A robot's elbow has a hidden end stop: a steel pin runs in a curved groove, and a soft pad at each end of the groove catches it. Design the pad, one shape for both ends. All radii are from the elbow's axis.

- Groove: middle radius 43 mm, 15 mm wide, 12 mm deep, with round ends. A flat cheek covers it with a 2.5 mm gap.
- Pin: 14 mm across, on the same radius. At the end of the working range its centre is 19° short of the centre of the groove's round end.
- The pad must not be touched within the working range.
- It must take about 30 J before the pin has gone 6° past that range, where castings would meet. The elbow turns at up to 230° a second with 7 kg half a metre from its axis: that load alone brings 14 J, and forearm, motor and gear about as much again.
- It will be bonded in. Air is at 0 to 45 °C, and the groove can't be reached for service.
- 800 a year.

The pad has little room and much to take within it, so it has to be a hard, tough elastomer: polyurethane of 70 Shore D. Squeezed by 30 %, it presses with about 45 MPa and takes about 9 J per cubic centimetre.

The pad fills the groove's round end and begins 1° past the working range, which makes it 14 mm long. Twelve by twelve millimetres across, it holds 2 cm³, good for 18 J at 6.5 kN. Castings would meet 5° later, after 3.8 mm of squeeze; by then it has taken about 14 J. That is less than half of the 30 J, so at full speed the castings would strike. The controller's designer is therefore asked to hold the elbow below 60° a second within 30° of either end, and to set the stop circuit to cut the drive within 20 ms, and close the brake, whenever the elbow is faster there or passes the end of its range. At that speed it brings about 2 J; over the 6° the weight of forearm and load adds up to 5 J, and the drive, at its peak of 157 N m, 5 J in the just under 2° that the elbow, speeding up, turns before the cut. That makes 12 J, which the pad can take. The 30 J stays missed, so the robot must not run until both are set. These figures want a drop test.

Rubber doesn't compress, it swells. So the pad is 12 mm wide in a 15 mm groove, and the gap under the cheek gives it room upward too.

Its face is hollowed to the pin's 7 mm radius, so the pin presses on the full width from the start. Both its flat sides are alike, so turned over it fits the other end. It is milled from plate, as 800 a year don't justify a mould.

The model, in CadQuery, is of the pad alone:

```python
"""J3 stop pad."""

import math
import cadquery as cq


def polar(r, angle):
    return r * math.cos(math.radians(angle)), r * math.sin(math.radians(angle))


# the stop's groove, and the pad's length and width
r, width, depth, pad = 43, 15, 12, (14, 12)
J3_PIN = 14


def meet(arc, end):
    """Degrees from the middle of a circle of radius end, centred on the groove's midline, to where it crosses the arc of radius arc."""
    return math.degrees(math.acos((arc**2 + r**2 - end**2) / (2 * arc * r)))


out, inner = r + pad[1] / 2, r - pad[1] / 2

# the groove's round end is centred at 0 degrees, the pin that meets the pad at this angle
pin = -math.degrees((pad[0] + (J3_PIN - width) / 2) / r)
pin_x, pin_y = polar(r, pin)
tip_x, tip_y = polar(J3_PIN / 2, pin + 90)

result = (
    cq.Workplane("XY")
    .moveTo(*polar(out, pin + meet(out, J3_PIN / 2)))
    .threePointArc((out, 0), polar(out, meet(out, width / 2)))
    .threePointArc((r, width / 2), polar(inner, meet(inner, width / 2)))
    .threePointArc((inner, 0), polar(inner, pin + meet(inner, J3_PIN / 2)))
    .threePointArc((pin_x + tip_x, pin_y + tip_y), polar(out, pin + meet(out, J3_PIN / 2)))
    .close()
    .extrude(depth)
)
```
